Two of these in each camera mount, 2,000 a year, hold a worm in mesh and the small gearmotor beside it. From the worm's middle: its two 3 × 7 × 3 mm ball bearings begin 7 mm out on either side, its thread is 6.9 mm across, and its end float must be adjustable. The flat mounting face lies 6 mm below the worm's axis. The motor's axis is parallel, 10.1 mm above the worm's and 2.7 mm toward the wheel; its 12 × 10 mm face stands 10 mm along the worm, with a 4 mm boss and two M1.6 threads 9 mm apart. The spur gears that join motor and worm begin 12.2 mm along. One bracket must suit both a 21 mm wheel at 13 mm centres, above a 22 mm hub that rises to 3.2 mm below the worm's axis, and a 25 mm wheel at 15 mm centres. The worm's thrust reaches 67 N either way.

Bearing alignment decides this part. It is milled from aluminium 6061-T6 bar in four set-ups, and both 7 mm seats are reamed in line while the block is still solid. The worm's thread is slimmer than the seats, so worm and bearings slide in together from the tail up to a shoulder. An M8 × 1 thread behind them takes a plug that removes the end float and carries thrust.

Between the seats the block is open for 14 mm. The floor is 3.5 mm thick, or 2.5 mm under the worm, where the reamed bore runs through. A cut of 11.2 mm radius about the smaller wheel's axis clears both wheels, and the 22 mm hub by 0.2 mm.

A cheek 1.5 mm thick rises beside the worm for the motor, with countersinks so that its screw heads stay clear of the gears. Two 2 mm dowels set the centre distance, and two M2 threads clamp the foot.

CAD program (FreeCAD, mm):

```python
"""Motor bracket. A fork with a tall cheek for the motor. The worm slides in with both its bearings from the tail, up to a shoulder."""

import math
import FreeCAD as App
import Part
from FreeCAD import Vector

MODULE = 0.5
PAN_TEETH, GEAR_TEETH, PINION_TEETH = 40, 20, 22
WORM_D = 6
PAN_CENTRES = (MODULE * PAN_TEETH + WORM_D) / 2
MOTOR_ANGLE = 75
MOTOR_X, MOTOR_Z = [MODULE * (GEAR_TEETH + PINION_TEETH) / 2 * f(math.radians(MOTOR_ANGLE)) for f in (math.cos, math.sin)]
MOTOR_W = 12
MOTOR_H = 10
MOTOR_FACE, MOTOR_HOLES, MOTOR_PILOT, MOTOR_SINK = 10, 9, 4.03, 3
BRACKET_W, BRACKET_END, BRACKET_TAIL, BRACKET_FOOT, BRACKET_BASE, CHEEK_TOP = 9.6, 11.5, -15, 6, 3.5, 4.8
BRACKET_RELIEF = 11.2  # about the smaller wheel's axis; it clears the 22 mm hub and both wheels
BRACKET_SCREWS, BRACKET_DOWELS = [[(x, side * y) for side in (-1, 1)] for x, y in ((-2.5, 5.7), (2.9, 9))]  # x, y
PIN_D = 2
PIN_HOLE = 2.5
WORM_OUTSIDE = 7
WORM_BEARING_W = 3
WORM_LIP_D = 5.8
CHEEK_Y = 7
WORM_SEAT = CHEEK_Y + WORM_BEARING_W
PLUG_D = 8
SEAT_TIGHT = 0.01
TIGHT = 0.02
CLEAR = {1.6: 1.8, 2: 2.4, 2.5: 2.9, 3: 3.4}  # clearance holes
Y = Vector(0, 1, 0)
Z = Vector(0, 0, 1)


def bore(at, d, depth):
    """A drilled hole with its 118 degree point."""
    points = [(0, 0), (d / 2, 0), (d / 2, depth), (0, depth + 0.3 * d), (0, 0)]
    profile = Part.Face(Part.makePolygon([Vector(x, 0, z) for x, z in points]))
    return profile.revolve(Vector(0, 0, 0), Z, 360).translated(at)


MOTOR_SCREWS = [(MOTOR_X + side * MOTOR_HOLES / 2, MOTOR_Z) for side in (-1, 1)]  # x, z


def bracket_blank():
    half = BRACKET_W / 2
    blank = Part.makeBox(BRACKET_W, BRACKET_END - BRACKET_TAIL, BRACKET_FOOT + CHEEK_TOP, Vector(-half, BRACKET_TAIL, -BRACKET_FOOT))
    blank = blank.cut(Part.makeBox(BRACKET_W, 2 * CHEEK_Y, 20, Vector(-half, -CHEEK_Y, BRACKET_BASE - BRACKET_FOOT)))
    blank = blank.cut(Part.makeCylinder(BRACKET_RELIEF, 20, Vector(PAN_CENTRES, 0, -10)))
    cheek = Part.makeBox(
        half + MOTOR_X + MOTOR_W / 2 + 1,
        BRACKET_END - MOTOR_FACE,
        MOTOR_Z + MOTOR_H / 2 - CHEEK_TOP,
        Vector(-half, MOTOR_FACE, CHEEK_TOP),
    )
    return blank.fuse(cheek).removeSplitter()


tail = Vector(0, BRACKET_TAIL, 0)
holes = [
    Part.makeCylinder((WORM_OUTSIDE + SEAT_TIGHT) / 2, WORM_SEAT - BRACKET_TAIL, tail, Y),
    Part.makeCylinder(PLUG_D / 2, -WORM_SEAT - BRACKET_TAIL, tail, Y),  # M8 x 1
    Part.makeCylinder(WORM_LIP_D / 2, BRACKET_END, Vector(0, 0, 0), Y),
    Part.makeCylinder(MOTOR_PILOT / 2, BRACKET_END, Vector(MOTOR_X, 0, MOTOR_Z), Y),
]
for x, z in MOTOR_SCREWS:
    holes.append(Part.makeCylinder(CLEAR[1.6] / 2, BRACKET_END, Vector(x, 0, z), Y))
    holes.append(Part.makeCone(0, MOTOR_SINK / 2, MOTOR_SINK / 2, Vector(x, BRACKET_END - MOTOR_SINK / 2, z), Y))
for x, y in BRACKET_SCREWS:
    holes.append(Part.makeCylinder(1, BRACKET_FOOT, Vector(x, y, -BRACKET_FOOT)))  # M2
for x, y in BRACKET_DOWELS:
    holes.append(bore(Vector(x, y, -BRACKET_FOOT), PIN_D + TIGHT, PIN_HOLE))

bracket = bracket_blank()
for hole in holes:
    bracket = bracket.cut(hole)

result = bracket.removeSplitter()
Part.show(result)
```
